- Product: a low robot that carries stands on a turning plate. This piece covers its front half.
- Datum: floor level midway between the drive wheels, y forward.
- Laser scanner: 66 mm head at y 392, beam 183 mm up. It must see at least 200° round, under the plate, and be aimed from above.
- Plate: underside at 235 mm.
- Inside: walls and wiring reach 196 mm up, as far as y 250. Two radio antennas reach 192 mm up at x ±20, y 296.
- Posts: tops 172 mm up, at x ±262, y 305 and x ±78, y 420. A 2.5 mm cover lies over the nose.
- Lift guard: rises through the roof. In this half its outside is flat, 229 mm from the centre to each side and to the front. Flats 237 mm from the centre, turned 30° from the front, cut off its corners.
- Skirt: inner face 330 mm from the centre line, 471 mm radius at the end, top edge 61 mm up.
- Wheels: 200 mm, axis 100 mm up, 6 mm up and 9 mm down.
- Front panel: closes the end below the nose, about 282 mm to each side and up to 165.5 mm, with its upper corners cut off.
- Lights: one at each front corner, 17 mm high, 110 mm long at the top and 88 mm at the foot, middle at x ±300, y 333, 157 mm up.
- Side screws: one M4 on each side, at y 140, 56 mm up.
- Rear half: its edge is at y 28.
- 500 a year.

Two heights conflict: the wiring needs a roof above 196 mm, and the scanner's beam passes at 183 mm. So the roof is stepped. It is 212 mm high over the lift and falls to 176 mm at the nose. With its cover the nose ends at 178.5 mm, 4.5 mm under the beam.

The step is made of three slopes, one across and one at each side turned by 47.5°. They rise to the rear, and the two at the sides draw back from the scanner, which leaves it about 219° of view. They lie 33° from the horizontal, so they come out of the forming tool freely.

The piece is vacuum formed in 4 mm ABS and routed. One large mould face suits 500 a year better than an injection tool. Walls have 1.5° of draft.

The roof's opening clears the lift guard by 4 mm. A slot of 320 × 44 mm, widened to 74 mm over its middle 112 mm, bares the scanner's aiming screws. The wheel arch has a radius of 108 mm, for the wheel's travel. Round it the outside is dished by up to 2.5 mm, and the inside is sunk by as much, so the wall stays 4 mm thick. A flat inside would leave 1.5 mm of wall at the arch's edge, and a formed 4 mm sheet cannot follow that.

The part in CadQuery (millimetres):

```python
"""Front shell."""

from math import cos, radians, sin, tan
import cadquery as cq

SIDES = (1, -1)
CLEAR = {3: 3.4, 4: 4.5, 5: 5.5, 6: 6.6, 8: 9}  # clearance holes
BODY_R, HALF_W = 473, 332
FACET_D, FACET_A = 441, 59  # corner facets: distance from the centre, bearing from the long axis
LUG_Y, SHELL_SCREW_Z = 140, 56
SHELL_IN, SHELL_Z, SHELL_T, DRAFT = 2.2, 50, 4, 1.5
DECK_Z, NOSE_Z, RIM_R, CORNER_R = 212, 176, 8, 20
SEAM_Y, SEAM_GAP = 30, 4
BROW_H, BROW_A = 48, 16  # the leaning facet that carries each light
WEDGE_D, WEDGE_A, WEDGE_TIP, WEDGE_LEAN = 353, 47.5, 348, 57  # the roof steps down round the scanner
ARCH_R, DISH_R, DISH_DEPTH = 108, 135, 2.5  # a deeper dish would lock on the forming tool
ARCH_UP = 1
FRONT_POSTS = [(s * x, y) for s in SIDES for x, y in ((262, 305), (78, 420))]
LIGHT_LONG, LIGHT_SHORT, LIGHT_H, LIGHT_UP, LIGHT_ALONG = 110, 88, 17, 30, 131
PANEL_HALF = 284
PANEL_DROP, PANEL_CHAMFER = 9, 37  # below the deck's top; upper outer corners
WHEEL_R = 100
SHEET_T = 2
SCANNER_Y = 392
GUARD_R = 227
GUARD_PLAY = 4
GUARD_FACET_D, GUARD_FACET_A = 235, 30  # its front corners pass round the bearing housings


def window(x0, x1, y0, y1, r):
    """A cutter for a rectangle with round corners in the shell's top."""
    return (
        cq.Workplane("XY", origin=((x0 + x1) / 2, (y0 + y1) / 2, NOSE_Z - 10))
        .rect(x1 - x0, y1 - y0)
        .extrude(60)
        .edges("|Z")
        .fillet(r)
    )


def drill(points, z, d, depth, plane="XY"):
    """Cutters for holes down from height z."""
    return cq.Workplane(plane).workplane(offset=z).pushPoints(points).circle(d / 2).extrude(-depth)


def leaning(bearing, distance, z, tilt):
    """A plane that faces outward at a bearing from +y, and leans in by tilt above height z."""
    a, t = radians(bearing), radians(tilt)
    return cq.Plane(
        origin=(distance * sin(a), distance * cos(a), z),
        xDir=(-cos(a), sin(a), 0),
        normal=(sin(a) * cos(t), cos(a) * cos(t), sin(t)),
    )


def beyond(plane, wall=0):
    """All that lies outside a plane, with the plane drawn in by wall."""
    return cq.Workplane(plane).workplane(offset=-wall).rect(3000, 3000).extrude(1500)


def cone(plane, z, r0, r1, height):
    """A cone that stands at height z over a plane, with its seam toward -y."""
    place = cq.Location(plane) * cq.Location((0, 0, z), (0, 0, 1), -90)
    return cq.Workplane(obj=cq.Solid.makeCone(r0, r1, height).moved(place))


def shell_radius(z, wall=0):
    return BODY_R - SHELL_IN - wall - (z - SHELL_Z) * tan(radians(DRAFT))


def brow(side):
    z = NOSE_Z - BROW_H
    return leaning(side * FACET_A, shell_radius(z) - BODY_R + FACET_D, z, BROW_A)


def dish_plane(side, lean=DRAFT):
    """The wheel's centre on the outside of the shell's flank."""
    return leaning(side * 90, shell_radius(WHEEL_R) - BODY_R + HALF_W, WHEEL_R, lean)


def dish(side, wall=0):
    """A cutter for the dish round the wheel arch; with a wall, for the room inside it."""
    return cone(
        dish_plane(side),
        -wall - 1.25 * DISH_DEPTH,
        ARCH_R - (DISH_R - ARCH_R) / 4,
        2 * DISH_R - ARCH_R,
        2.25 * DISH_DEPTH,
    )


def wedge_planes():
    return [leaning(a, d, NOSE_Z, WEDGE_LEAN) for a, d in ((WEDGE_A, WEDGE_D), (-WEDGE_A, WEDGE_D), (0, WEDGE_TIP))]


def hull(wall, z0, y0):
    """The shell's body from height z0 up and from y0 on; with a wall, the room inside it."""
    top = DECK_Z - wall
    body = cone(cq.Plane.XY(), z0, shell_radius(z0, wall), shell_radius(top, wall), top - z0)
    body = body.cut(beyond(cq.Plane.XZ((0, y0, 0))))
    for s in SIDES:
        for bearing, distance in ((90, HALF_W), (FACET_A, FACET_D)):
            body = body.cut(beyond(leaning(s * bearing, distance - SHELL_IN - wall, SHELL_Z, DRAFT)))
    body = (
        body.edges()
        .filter(lambda e: e.BoundingBox().zlen > 100 and e.Center().y > 250)
        .fillet(CORNER_R - wall)
    )
    for s in SIDES:
        body = body.cut(beyond(brow(s), wall))

    # the step from the deck down to the nose
    wedge = cq.Workplane("XY").box(1400, 1400, 400, centered=(True, True, False))
    for plane in wedge_planes():
        wedge = wedge.cut(beyond(plane, wall))
    step = cq.Workplane("XY", origin=(0, 0, NOSE_Z - wall)).box(1200, 1200, 100, centered=(True, True, False))
    body = body.cut(step.cut(wedge))
    for z, radius in ((NOSE_Z, 15 + wall), (DECK_Z, 20 - wall)):
        body = (
            body.edges()
            .filter(
                lambda e: e.geomType() == "LINE"
                and abs(e.Center().z - (z - wall)) < 0.01
                and e.Center().y > y0 + 1
                and e.BoundingBox().xlen > 100
            )
            .fillet(radius)
        )

    # the rim round the whole roof
    roof = [e for f in body.faces().vals() if f.normalAt().z > 0.6 for e in f.Edges()]
    rim = [e for e in roof if sum(e.isSame(other) for other in roof) == 1 and e.Center().y > y0 + 1]
    return body.newObject(rim).fillet(RIM_R - wall)


def light_outline():
    a, b, h = LIGHT_LONG / 2, LIGHT_SHORT / 2, LIGHT_H / 2
    return cq.Sketch().polygon([(-b, -h), (b, -h), (a, h), (-a, h), (-b, -h)]).vertices().fillet(2.5)


def panel_opening():
    """A cutter for the opening that takes all of the end's panels."""
    x, z0, z1, cut = PANEL_HALF, SHELL_Z - 5, NOSE_Z - PANEL_DROP, PANEL_CHAMFER
    return (
        cq.Workplane("XZ", origin=(0, 340, 0))
        .polyline([(-x, z0), (x, z0), (x, z1 - cut), (x - cut, z1), (-x + cut, z1), (-x, z1 - cut)])
        .close()
        .extrude(-150)
        .edges("|Y")
        .fillet(6)
    )


def keyhole(out):
    """A cutter for the front of the outline that lies out from the guard's inside, round the slewing ring."""
    r, d, facet = GUARD_R + out, GUARD_FACET_D + out, radians(GUARD_FACET_A)
    front = [(r, 0), (r, (d - r * sin(facet)) / cos(facet)), ((d - r * cos(facet)) / sin(facet), r)]
    return (
        cq.Workplane("XY", origin=(0, 0, NOSE_Z - 10))
        .polyline(front + [(-x, y) for x, y in reversed(front)])
        .close()
        .extrude(60)
        .edges("|Z")
        .filter(lambda e: e.Center().y > 1)
        .fillet(SHEET_T + out)
    )


y0 = SEAM_Y + SEAM_GAP / 2

room = hull(SHELL_T, SHELL_Z - 10, y0 - 20)
for s in SIDES:
    room = room.cut(dish(s, SHELL_T))  # the formed sheet keeps its thickness round the arch

p = (
    hull(0, SHELL_Z, y0)
    .cut(room)
    .cut(keyhole(SHEET_T + GUARD_PLAY))
    .cut(window(-160, 160, 360, 404, 15))
    .cut(window(-56, 56, SCANNER_Y - 37, SCANNER_Y + 37, 6))  # bares the scanner's aiming screws
    .cut(drill(FRONT_POSTS, NOSE_Z + 1, CLEAR[5], SHELL_T + 2))
    .cut(panel_opening())
)
for s in SIDES:
    light = (
        cq.Workplane(brow(s))
        .workplane(offset=1)
        .center(s * LIGHT_ALONG, LIGHT_UP)
        .placeSketch(light_outline())
        .extrude(-(SHELL_T + 2))
    )
    p = (
        p.cut(light)
        .cut(dish(s))
        .cut(drill([(0, ARCH_UP)], 10, 2 * ARCH_R, 30, dish_plane(s, -DRAFT)))
        .cut(drill([(s * LUG_Y, SHELL_SCREW_Z - WHEEL_R)], 1, CLEAR[4], SHELL_T + 3, dish_plane(s)))
    )

result = p
```
